Inside a camera head, this frame closes the tilt drive from below. It holds motor, lower worm bearing and two limit switches. Coordinates: pan axis, heights from the mounting face.

It bolts up against four M4 posts that end at 147: (-67, 51), (22, -38), and (22, 38), (-49, -36) with 6 mm dowels 3.8 proud. The worm stands at (-43, 38). Its bearing sleeve, 12 long and threaded on the lowest 5, needs a 23 mm bore, 6 deep from a top face at 161, then M20 x 1. The motor hangs with its face at 143: pilot 18 on the worm's axis, ears for M4 at (-6.5, 26) and (-79.5, 26). The switches, two M2 holes 9.5 apart, centre at height 168.5 on faces at (17, 11.8) and (-43, -11.8). A wheel at (-13, 38) comes down to 158. The pan motor, 60 mm across at (56, 12), reaches up to 152, and near x = -13 the cover's walls stand at y = ±53.7. Leads pass through; their clamp fits 4 mm holes in 1.6 mm panels.

Worm thrust is 660 N, 1,060 at peak. Make 5,000 a year.

Posts, bosses and a bearing housing on one plate make this a die casting, in A380. The sleeve's bore and thread, the motor pilot and the dowel holes are cut in one set-up, so motor and worm share an axis.

The plate is 4 mm thick, from 143 to 147, just over the dowels' 3.8. A 28 mm housing rises to 161 and leaves 2.5 mm of wall round the bore. The thrust reaches it through the M20 thread, which is 7.5 mm long; the sleeve engages 5 mm of it.

Three ribs, 8 mm high, stiffen the plate. Two start at the housing. The one under the wheel ends at 155, 3 mm below it.

The motor's ears screw into bosses that give 9 mm of M4 thread. Two uprights, drafted 1°, carry the switches. A 44 x 20 mm window passes the leads, and the clamp's hole is recessed to leave a 1.6 mm panel for its barb.

The model, in CadQuery:

```python
"""Tilt frame."""

import math
import cadquery as cq


def tan(angle):
    return math.tan(math.radians(angle))


DRAFT, CORE_DRAFT, STOCK, ROOT_R = 1, 2, 0.5, 0.8
FINE_PITCH = 1  # M20 x 1
CLEAR = {2: 2.4, 3: 3.4, 4: 4.5, 5: 5.5}  # clearance holes
LEAD_IN = 0.5
RIB_T = 3
CLAMP_HOLE = 4
CLAMP_PANEL = 1.6
MOTOR_OFFSET = 12
MOTOR_PILOT_D = 18
MOTOR_EAR_R = 36.5
MOTOR_EARS = [(side * MOTOR_EAR_R, MOTOR_OFFSET) for side in (1, -1)]
SLEEVE_D = 6
SLEEVE_HOLE = SLEEVE_D + 0.02
SWITCH_T = 6.4
SWITCH_PITCH = 9.5
TILT_X = -13
WORM_CENTRES = 30
WORM_Y = 38
WORM_X = TILT_X - WORM_CENTRES
POSTS = [(-67, 51), (22, -38)]
SLEEVED_POSTS = [(22, 38), (-49, -36)]
FRAME_Z, FRAME_T, FRAME_RIB_H = 143, 4, 8
FRAME_OUTLINE = [(-73.5, 57.5), (-44, 57.5), (-30, 50), (28.5, 50), (28.5, 32), (23.5, 24), (23.5, -24), (28.5, -32), (28.5, -46.5),
                 (-58.5, -46.5), (-58.5, -12), (-86, 19), (-86, 33), (-73.5, 44)]
FRAME_WINDOW, FRAME_WINDOW_AT, FRAME_CLAMP, EAR_BOSS_D, EAR_BOSS_H = (44, 20), (-14, -28), (-43, -25), 9, 5
WORM_HOUSING_D, WORM_HOUSING_Z, WORM_HOUSING_BORE, WORM_HOUSING_DEPTH = 28, 161, 23, 6
WORM_SLEEVE_THREAD = 20
WORM_SLEEVE_L = 12
CAM_Y = 15
TILT_SWITCH_X, TILT_SWITCH_Z, UPRIGHT_W, UPRIGHT_T, UPRIGHT_Z = 30, 168.5, 10, 4.5, 176.5


def outline(points, radius):
    points = points[::-1]  # counter-clockwise
    return cq.Sketch().polygon([*points, points[0]]).vertices().fillet(radius)


def rounded(length, width, radius, at=(0, 0), turn=0):
    plan = cq.Sketch().rect(length, width).vertices().fillet(radius)
    return plan.moved(cq.Location((at[0], at[1], 0), (0, 0, 1), turn))


def drafted(plan, z0, z1, angle):
    """A plan drawn at z0 and carried to z1, narrowing on the way."""
    return cq.Workplane("XY", origin=(0, 0, z0)).placeSketch(plan).extrude(z1 - z0, taper=angle)


def turned(profile):
    """A profile of (radius, z) revolved about z."""
    return cq.Workplane("XZ").polyline(profile).close().revolve(360, (0, 0, 0), (0, 1, 0))


def taper(diameter, z0, z1, angle, at=(0, 0)):
    """A round boss or core pin of that diameter at z0, narrowing toward z1 (widening, if the angle is negative)."""
    end = diameter / 2 - abs(z1 - z0) * tan(angle)
    return turned([(0, z0), (diameter / 2, z0), (end, z1), (0, z1)]).translate((*at, 0))


def seat(diameter, depth):
    """A bored seat down from z = 0, with its lead-in."""
    r = diameter / 2
    return turned([(0, 1), (r + LEAD_IN + 1, 1), (r, -LEAD_IN), (r, -depth), (0, -depth)])


def feet(shape, z):
    """The edges round the bosses and ribs that stand on a floor at that height."""
    floors = [face for face in shape.faces("|Z").vals() if abs(face.Center().z - z) < 1e-3]
    return [edge for floor in floors for foot in floor.innerWires() for edge in foot.Edges()]


FRAME_Z1 = FRAME_Z + FRAME_T
WORM_SLEEVE_Z = WORM_HOUSING_Z - WORM_SLEEVE_L
HOUSING_THREAD_Z, HOUSING_CORE_D, HOUSING_FLOOR_Z = WORM_SLEEVE_Z - 1.5 * FINE_PITCH, WORM_SLEEVE_THREAD - FINE_PITCH, FRAME_Z1 - 1
TILT_MOTOR_SCREWS = [(WORM_X + x, WORM_Y - y) for x, y in MOTOR_EARS]
FRAME_RIBS = [((WORM_X + 12, WORM_Y), (14, WORM_Y)), ((WORM_X, WORM_Y - 12), (WORM_X, -CAM_Y / 2 - 2)), ((TILT_X + TILT_SWITCH_X, WORM_Y - 7), (TILT_X + TILT_SWITCH_X, 7 - WORM_Y))]


def tilt_switch_seat(side):
    """On the drafted face of an upright: x up the face, y toward the wheel's axis at TILT_X, z into the upright."""
    return cq.Plane(
        cq.Location((TILT_X, 0, 0), (0, 0, 1), 90 - 90 * side)
        * cq.Location((TILT_SWITCH_X, CAM_Y - SWITCH_T / 2, TILT_SWITCH_Z), (1, 0, 0), DRAFT)
        * cq.Location(cq.Plane((0, 0, 0), (0, 0, 1), (0, -1, 0)))
    )


def tilt_frame_casting():
    worm = (WORM_X, WORM_Y)
    frame = drafted(outline(FRAME_OUTLINE, 6), FRAME_Z, FRAME_Z1, 3)
    frame = frame.union(taper(WORM_HOUSING_D, WORM_HOUSING_Z, FRAME_Z1, -1.5, worm))
    for a, b in FRAME_RIBS:
        middle, turn = ((a[0] + b[0]) / 2, (a[1] + b[1]) / 2), math.degrees(math.atan2(b[1] - a[1], b[0] - a[0]))
        frame = frame.union(drafted(rounded(math.dist(a, b), RIB_T + 0.4, 1.2, middle, turn), FRAME_Z1, FRAME_Z1 + FRAME_RIB_H, 3))
    for at in TILT_MOTOR_SCREWS:
        frame = frame.union(taper(EAR_BOSS_D, FRAME_Z1 + EAR_BOSS_H, FRAME_Z1, -3, at))
    thick = UPRIGHT_T + 2 * (TILT_SWITCH_Z - FRAME_Z1) * tan(DRAFT)
    for side in (1, -1):
        at = (TILT_X + side * TILT_SWITCH_X, side * (CAM_Y - SWITCH_T / 2 - UPRIGHT_T / 2))
        frame = frame.union(drafted(rounded(UPRIGHT_W, thick, 1.2, at), FRAME_Z1, UPRIGHT_Z, DRAFT))
    frame = frame.newObject(feet(frame, FRAME_Z1)).fillet(ROOT_R)

    frame = frame.cut(drafted(rounded(*FRAME_WINDOW, 6, FRAME_WINDOW_AT), FRAME_Z1, FRAME_Z, 4))
    top, step, pilot = WORM_HOUSING_BORE / 2 - 0.3, WORM_HOUSING_Z - WORM_HOUSING_DEPTH + STOCK, MOTOR_PILOT_D / 2 - 0.3
    core = turned([(0, WORM_HOUSING_Z), (top, WORM_HOUSING_Z), (top - 0.25, step), (pilot + 0.2, step), (pilot - 0.2, FRAME_Z), (0, FRAME_Z)])
    frame = frame.cut(core.translate((*worm, 0)))
    for at in POSTS:
        frame = frame.cut(taper(CLEAR[4], FRAME_Z, FRAME_Z1, -3, at))
    for diameter, z in ((CLAMP_HOLE, FRAME_Z), (2 * CLAMP_HOLE, FRAME_Z + CLAMP_PANEL)):
        frame = frame.cut(taper(diameter, z, FRAME_Z1, -CORE_DRAFT, FRAME_CLAMP))
    return frame


frame = tilt_frame_casting()
frame = frame.cut(seat(WORM_HOUSING_BORE, WORM_HOUSING_DEPTH).translate((WORM_X, WORM_Y, WORM_HOUSING_Z)))
for diameter, z in ((WORM_SLEEVE_THREAD, HOUSING_THREAD_Z), (HOUSING_CORE_D, HOUSING_FLOOR_Z), (MOTOR_PILOT_D, FRAME_Z)):
    frame = frame.cut(cq.Workplane("XY", origin=(WORM_X, WORM_Y, z)).circle(diameter / 2).extrude(WORM_HOUSING_Z - z))
frame = frame.cut(
    cq.Workplane("XY", origin=(0, 0, FRAME_Z)).pushPoints(TILT_MOTOR_SCREWS).circle(2).extrude(FRAME_T + EAR_BOSS_H)
)
for x, y in SLEEVED_POSTS:
    frame = frame.cut(seat(SLEEVE_HOLE, FRAME_T).translate((x, y, FRAME_Z1)))
for side in (1, -1):
    frame = frame.cut(
        cq.Workplane(tilt_switch_seat(side))
        .pushPoints([(end * SWITCH_PITCH / 2, 0) for end in (1, -1)])
        .circle(1)
        .extrude(UPRIGHT_T + 1, both=True)
    )

result = frame
```
